The base of a large robot is closed by a round cover in two halves, so that fitters can reach the cable loop inside without lifting the arm. This is the plain half. With z = 0 under the base's foot, the foot's top is at 45 mm, and a milled ring 854 mm across rises from it to 125 mm. The ring has pairs of M6 threads at z = 98, 3.5° either side of 28°, 58° and 152° from the half's edge; loose plates outside the cover take their screws. A strap joins the halves at z = 380, with an M6 screw 3.5° from each edge. The turning column's lowest screw heads pass at z = 493. Inside, a harness rubs along at up to 424 mm radius, but below z = 400 it keeps within 408 mm; outside, a post leaves free space to 440 mm. Expect dust and kicks. 200 a year.

The half has to be light enough for one fitter and stiff enough for a kick. Rolled 3 mm S235 gives both: 1.35 m × 0.443 m × 3 mm weighs 14 kg, and the curve stiffens it without ribs.

Its inside radius is 427 mm, the ring's own, so the ring rounds it up when the screws pull. It stands on the foot and ends at z = 488, 5 mm under the passing screw heads. Each edge is cut back 0.1°, which leaves a 1.5 mm seam, so the halves never fight each other.

The screw holes at the ring are 8 mm for M6, because a rolled sheet does not land exactly on drilled threads; the loose plates cover the play. At the seams there is no ring behind the sheet, so 8.7 mm holes take clinch nuts. These stand 4 mm inside the sheet and the ends of the M6 × 12 screws 1 mm more, to 422 mm radius, which is 14 mm clear of the harness at that height. The outline is laser cut before rolling, and the holes are drilled in a jig.

The part in build123d (millimetres):

```python
"""Front skirt."""

import math
from collections import namedtuple
from functools import cache
from build123d import *

CLINCH_HOLE = 8.7
FOOT_T = 45
SKIRT_D = 860
SKIRT_T = 3
SKIRT_TOP = 488
CLAMP_Z = 98
CLAMP_ANGLES = (28, 58, 152)
CLAMP_HOLE = 3.5
SEAM_Z = 380
X = Vector(1, 0, 0)
Y = Vector(0, 1, 0)


def facing(way, x=0, y=0, z=0):
    """The frame of a face that looks that way. On faces that look to -y its x and y are x and z."""
    return Location(Plane((x, y, z), x_dir=Y if abs(way.X) > 0.9 else X, z_dir=way))


def turn(angle):
    return Rot(0, 0, angle)


def radial(angle, r, z):
    return turn(angle) * facing(X, r, 0, z)


Drilling = namedtuple("Drilling", "at d depth kind thread pitch", defaults=("drill", 0, 0))  # at: the mouth, z out of the metal


def plain(places, d, depth, kind="drill"):
    return [Drilling(at, d, depth, kind) for at in places]


def pilot_drill(d, kind, pitch):
    return round(d - {"tap": pitch, "ream": 0.5 if d > 13 else 0.2}.get(kind, 0), 1)


def cone_rise(small, large):
    return (large - small) / 2 / math.tan(math.radians(59))


def turned(*profile, fillets=()):
    """A revolve about Z through (diameter, z); fillets: (index, radius)."""
    with BuildPart() as part:
        with BuildSketch(Plane.XZ) as half:
            with BuildLine():
                Polyline(*[(d / 2, z) for d, z in profile], close=True)
            make_face()
            for k, radius in fillets:
                fillet(half.vertices().sort_by_distance((profile[k][0] / 2, profile[k][1], 0))[0], radius)
        revolve(axis=Axis.Z)
    return part.part


def rod(d, z0, z1, bore=0):
    return turned((bore, z0), (d, z0), (d, z1), (bore, z1))


@cache
def drill_body(d, depth, kind, thread, pitch):
    if kind == "flat":
        return rod(d, -depth, 0)
    core = pilot_drill(d, kind, pitch)
    sized = {"ream": [(d, -depth)], "tap": [(d, -thread), (core, -thread)]}.get(kind, [])
    return turned((0, 0), (d, 0), *sized, (core, -depth), (0, -depth - cone_rise(0, core)))


def cut_holes(holes):
    for flat in (True, False):
        if tools := [h.at * drill_body(*h[1:]) for h in holes if (h.kind == "flat") == flat]:
            add(tools, mode=Mode.SUBTRACT)


def oblong(x0, x1, y0, y1):
    return [(x0, y0), (x1, y0), (x1, y1), (x0, y1)]


RING_D = SKIRT_D - 2 * SKIRT_T


def shell_sector(r, t, z0, z1, start, angle):
    with BuildPart() as shell:
        with BuildSketch(Plane.XZ.rotated((0, 0, start))):
            Polygon(*oblong(r, r + t, z0, z1), align=None)
        revolve(axis=Axis.Z, revolution_arc=angle)
    return shell.part


SKIRT_GAP = 0.1  # degrees at each edge
SEAM_NUTS = [radial(a, SKIRT_D / 2, SEAM_Z) for a in (CLAMP_HOLE, 180 - CLAMP_HOLE)]
SKIRT_HOLES = (plain([radial(a + s * CLAMP_HOLE, SKIRT_D / 2, CLAMP_Z) for a in CLAMP_ANGLES for s in (-1, 1)], 8, 6)
               + plain(SEAM_NUTS, CLINCH_HOLE, 6))

with BuildPart() as skirt:
    add(shell_sector(RING_D / 2, SKIRT_T, FOOT_T, SKIRT_TOP, SKIRT_GAP, 180 - 2 * SKIRT_GAP))
    cut_holes(SKIRT_HOLES)

result = skirt.part
```
